This is the body of a desk stand that holds slim metal tools upright in thirty lined sockets.

- Thirty brass sleeves go in from above. Each has a knurled barrel 8.1 mm across and 12 mm long, with a lead-in to 7.5 mm, and a 10 mm flange that rests on the top face. Each must resist a 30 N pull.
- Tool shanks are 6 mm across. Their feet must stop 20 to 25 mm below the top face.
- Balls of 20 and 25 mm stand side by side in one row. Each can lean 0.7 mm sideways at ball height, and they must not touch.
- Sleeves elsewhere must be at least 21 mm apart, centre to centre, for fingers.
- A round badge, 20 mm across and 2 mm thick, sits near the right end of the front and stands 1.5 mm proud.
- Limits: 220 mm long, 98 mm deep, 650 g.
- It lives on a desk and should look at home there. 150 a year.

Ash is hard enough to grip a pressed sleeve and light enough: 666 cm³ at 0.69 g/cm³ is 460 g. The block is routed from planed board, drilled, stained and varnished.

The large balls need 10 + 12.5 + 1.4 = 23.9 mm between centres, so the pitch is 25 mm. Rows of 8, 7, 8 and 7 are 20 mm apart and staggered, which puts diagonal neighbours 23.6 mm apart. A square grid with that spacing would make the block 98.8 mm deep; this one is 88 mm.

The bores are 8 mm, 0.1 mm under the barrels, and 22 mm deep with flat floors for the feet. That leaves 18 mm of wood beneath.

The top edges have a 5 mm radius, so the flat ends 95 mm from the middle. The outermost flanges reach 92.5 mm and seat fully. The badge's recess is 20.5 mm across, for easy fitting, and 0.5 mm deep.

CAD program (OpenSCAD, mm):

```openscad
// Block.

$fn = 96;

LENGTH = 200;
WIDTH = 88;
HEIGHT = 40;
CORNER_R = 5;
TOP_R = 5;
BOTTOM_R = 1.5;
ROWS = [8, 7, 8, 7];  // sockets in each row, from the badge side
PITCH = 25;
ROW_PITCH = 20;
BORE_D = 8;
BORE_DEPTH = 22;  // flat-bottomed
BADGE_X = 77;
BADGE_Z = HEIGHT / 2;
RECESS_D = 20.5;  // room for the cut edge and for the wood to shrink
RECESS_DEPTH = 0.5;
eps = 0.01;

// Centre of a socket; every row is centred on the block, which staggers them.
function socket(row, place) = [
    (place - (ROWS[row] - 1) / 2) * PITCH,
    (row - (len(ROWS) - 1) / 2) * ROW_PITCH
];

SOCKETS = [for (row = [0 : len(ROWS) - 1], place = [0 : ROWS[row] - 1]) socket(row, place)];

function arc(centre, r, from, to) =
    [for (a = [from : 360 / $fn : to]) centre + r * [cos(a), sin(a)]];

// Upright corner post, rounded at the top and bottom.
module corner() {
    rotate_extrude()
        polygon(concat(
            [[0, 0]],
            arc([CORNER_R - BOTTOM_R, BOTTOM_R], BOTTOM_R, -90, 0),
            arc([CORNER_R - TOP_R, HEIGHT - TOP_R], TOP_R, 0, 90)
        ));
}

module body() {
    hull()
        for (x = [-1, 1], y = [-1, 1])
            translate([x * (LENGTH / 2 - CORNER_R), y * (WIDTH / 2 - CORNER_R), 0])
                corner();
}

module bores() {
    translate([0, 0, HEIGHT - BORE_DEPTH])
        linear_extrude(height = BORE_DEPTH + eps)
            for (p = SOCKETS)
                translate(p)
                    circle(d = BORE_D);
}

module recess() {
    translate([BADGE_X, -WIDTH / 2 + RECESS_DEPTH, BADGE_Z])
        rotate([90, 0, 0])
            cylinder(d = RECESS_D, h = RECESS_DEPTH + eps);
}

difference() {
    body();
    bores();
    recess();
}
```
